- One of two equal plates, 21 mm apart, that form the crank which lifts a mower's deck. 8,000 a year.
- Positions are x/z from the pivot axis, x ahead and z up.
- Pivot: a 32 mm tube, welded in.
- Actuator: M6 bolt at −8/185. It pulls rearward and 30° down with up to 1,500 N, shared by both plates.
- Lift frame: a 20 mm bar, 123.7 mm from the pivot. It must swing freely from 3° to 14° ahead of upright, and be pushed at both ends of that.
- A proximity switch behind the bar, on M4 screws at −16/135 and −17/115.
- Grass dust and damp.

The bar needs free play and then a firm push, so the plate ends in a fork. Its gap is about 44 mm wide at the bar, and its flanks splay by 5.5° each way, so the bar meets each one squarely at the end of its float. The rear prong runs on upward to carry the actuator's eye and has the switch's two holes on the way. Both plates have those holes, so there is one part and not two.

Laser-cut S235, 5 mm thick, is enough. At full pull the bar presses on each front prong with 750 × 164/124 = 990 N. The prong is 15.3 mm wide at its root, 14 mm below, so 990 × 14/195 gives 71 MPa. The arm to the eye, 27 mm wide beside the fork, sees about the same. The M6 bolt presses with 750/(6 × 5) = 25 MPa. The tube's hole has 0.2 mm of play for welding.

CAD program (FreeCAD, mm):

```python
"""Crank plate."""

import math
import FreeCAD as App
import Part
from FreeCAD import Vector

PIVOT = (440, 85)
BARS = ((470, 205), (490, 110))
BAR_D = 20
FRAME_IN = 100
CRANK_T = 5
ACTUATOR_EYE = (432, 270)
FLOAT = 5.5
BAR_REACH, BAR_LEAN = math.dist(BARS[0], PIVOT), math.degrees(math.atan2(BARS[0][0] - PIVOT[0], BARS[0][1] - PIVOT[1]))
LIFT_SWITCH, LIFT_SWITCH_HOLES, LIFT_SWITCH_GAP = (24, 32, 12), (-10, 10), 1  # on the crank's rear prong, looking at the upper bar


def outline(points):
    """A face in XY through (x, y, corner radius)."""
    corners = [Vector(x, y, 0) for x, y, radius in points]
    arcs = []
    for i, (x, y, radius) in enumerate(points):
        corner = corners[i]
        back = (corners[i - 1] - corner).normalize()
        ahead = (corners[(i + 1) % len(corners)] - corner).normalize()
        half = back.getAngle(ahead) / 2
        reach = radius / math.tan(half)
        middle = corner + (back + ahead).normalize() * (radius / math.sin(half) - radius)
        arcs.append((corner + back * reach, middle, corner + ahead * reach))

    edges = []
    for i, (start, middle, end) in enumerate(arcs):
        edges.append(Part.Arc(start, middle, end).toShape())
        edges.append(Part.LineSegment(end, arcs[(i + 1) % len(arcs)][0]).toShape())
    return Part.Face(Part.Wire(edges))


CRANK_HUB = dict(outside=[(32, 2 * (FRAME_IN - 1))], inside=[(20, 2 * (FRAME_IN - 1))])
LIFT_SWITCH_AT = (App.Placement(Vector(0, 0, 0), App.Rotation(Vector(0, 0, 1), 2 * FLOAT - BAR_LEAN))
                  * App.Placement(Vector(-BAR_D / 2 - LIFT_SWITCH_GAP - LIFT_SWITCH[0] / 2, BAR_REACH, 0), App.Rotation()))  # on the crank plate


def make_crank_plate():
    """Drawn flat about the pivot: X points ahead and Y up, which is z in the brief. The actuator pulls its eye; the lift frame's upper bar floats between the two prongs, and BARS[0] is its place when it lies on the front one."""
    lean, free = math.radians(BAR_LEAN - FLOAT), math.radians(FLOAT)
    eye = (ACTUATOR_EYE[0] - PIVOT[0], ACTUATOR_EYE[1] - PIVOT[1])

    def at(out, ahead, radius):
        return (out * math.sin(lean) + ahead * math.cos(lean), out * math.cos(lean) - ahead * math.sin(lean), radius)

    def jaw(out):
        return BAR_D / 2 / math.cos(free) + out * math.tan(free)

    low, high = BAR_REACH - 14, BAR_REACH + 10
    plate = outline([at(-24, -24, 20), at(-24, 24, 20), at(55, 20, 60), at(low - 10, 38, 20), at(high, 31, 3), at(high, jaw(high), 3), at(low, jaw(low), 3), at(low, -jaw(low), 3),
                     at(high + 12, -jaw(high + 12), 10), (eye[0] + 12, eye[1] + 13, 10), (eye[0] - 14, eye[1] + 13, 10), at(BAR_REACH, -50, 60)]).extrude(Vector(0, 0, CRANK_T))

    holes = [(Vector(0, 0, 0), CRANK_HUB["outside"][0][0] / 2 + 0.1), (Vector(eye[0], eye[1], 0), 3.15)]
    holes += [(LIFT_SWITCH_AT.multVec(Vector(0, y, 0)), 2) for y in LIFT_SWITCH_HOLES]
    for centre, radius in holes:
        plate = plate.cut(Part.makeCylinder(radius, CRANK_T + 2, centre - Vector(0, 0, 1)))
    return plate


result = make_crank_plate()
Part.show(result)
```
